Screw-on cover for the tether socket of a floating inspection vehicle, used whenever no tether is plugged in. Distances run outward from the vehicle's side wall.

- The socket has a flat shoulder, 18 mm across, at 13 mm, and an M12 x 1 male thread from there to 20 mm.
- An O-ring of 12 mm bore and 1.5 mm cord lies round the thread on the shoulder. Its squeeze should stay near a quarter however hard the cover is tightened.
- Watertight to 1 m.
- Put on and taken off by hand, on site.
- Must not stand out more than 46 mm, where the tyres end.
- One per vehicle, 150 a year.

Everything here is round, so the cap is turned from 6061 bar, tapped and anodised.

The seal comes first. A seat 15.8 mm wide and 1.15 mm deep in the cap's mouth takes the ring. The rim round it, 21 mm outside, lands on the shoulder and stops the cap, so the 1.5 mm cord is squeezed by 0.35 mm, or 23 percent, whatever the user's grip. The thread runs on to 21 mm, 1 mm past the end of the socket's, so the cap can't bottom before it seals.

Behind the thread a solid floor of 4.5 mm closes it. The outer end widens to 23 mm and has a shallow dish, and two grooves run round the body. The grooves run the way the cap turns, so they give no hold, and wet fingers would slip on a smooth end. The 23 mm end therefore has a straight knurl of 0.8 mm pitch all round, 90 grooves 0.35 mm deep, rolled on the lathe before anodising. At 31 mm it stays well inside the tyres.

The part in CadQuery (millimetres):

```python
"""Tether cap."""

import math
import cadquery as cq

LEAD = 0.6  # lead-in chamfer

TETHER_THREAD = (12, 1, 13, 20)
LARGE_RECESS = (15.8, 1.15)

# outlines of (diameter, z); grooves (diameter, from, to)
TETHER_CAP = [
    (21 - 2 * LEAD, 13), (21, 13 + LEAD), (21, 26),
    (23 - 2 * LEAD, 26), (23, 26 + LEAD), (23, 31 - LEAD), (23 - 2 * LEAD, 31),
]
TETHER_GROOVES = [(19.6, z, z + 1.1) for z in (17, 20.5)]
TETHER_DISH = [(16, 28), (16, 30), (18, 31)]
KNURL, KNURL_GROOVES, KNURL_CUT = (23, 26, 31), 90, 0.5  # straight knurl for wet fingers: diameter over its crests, from and to; side of the square whose corner cuts a groove, 0.35 deep


def cap_inside(coupling, recess):
    """A cap's seat for its O-ring, its thread."""
    (d, pitch, mouth, end), (seat, deep) = coupling, recess
    return [(seat, mouth), (seat, mouth + deep), (d, mouth + deep), (d, end + 1), (d - pitch, end + 1), (d - pitch, end + 3.5)]


def core(outline):
    """Revolves all that lies between an outline and the axis."""
    points = [(0, outline[0][1]), *outline, (0, outline[-1][1])]
    return (
        cq.Workplane("XZ")
        .polyline([(d / 2, z) for d, z in points])
        .close()
        .revolve(360, (0, 0, 0), (0, 1, 0))
    )


cap = (
    core(TETHER_CAP)
    .cut(core(cap_inside(TETHER_THREAD, LARGE_RECESS)))
    .cut(core(TETHER_DISH))
)

for d, z0, z1 in TETHER_GROOVES:
    cap = cap.cut(cq.Workplane("XY", origin=(0, 0, z0)).circle(15).circle(d / 2).extrude(z1 - z0))

knurl = (
    cq.Workplane("XY", origin=(0, 0, KNURL[1]))
    .polarArray(KNURL[0] / 2, 180 / KNURL_GROOVES, 360, KNURL_GROOVES)
    .polygon(4, KNURL_CUT * math.sqrt(2))
    .extrude(KNURL[2] - KNURL[1])
)

result = cap.cut(knurl)
```
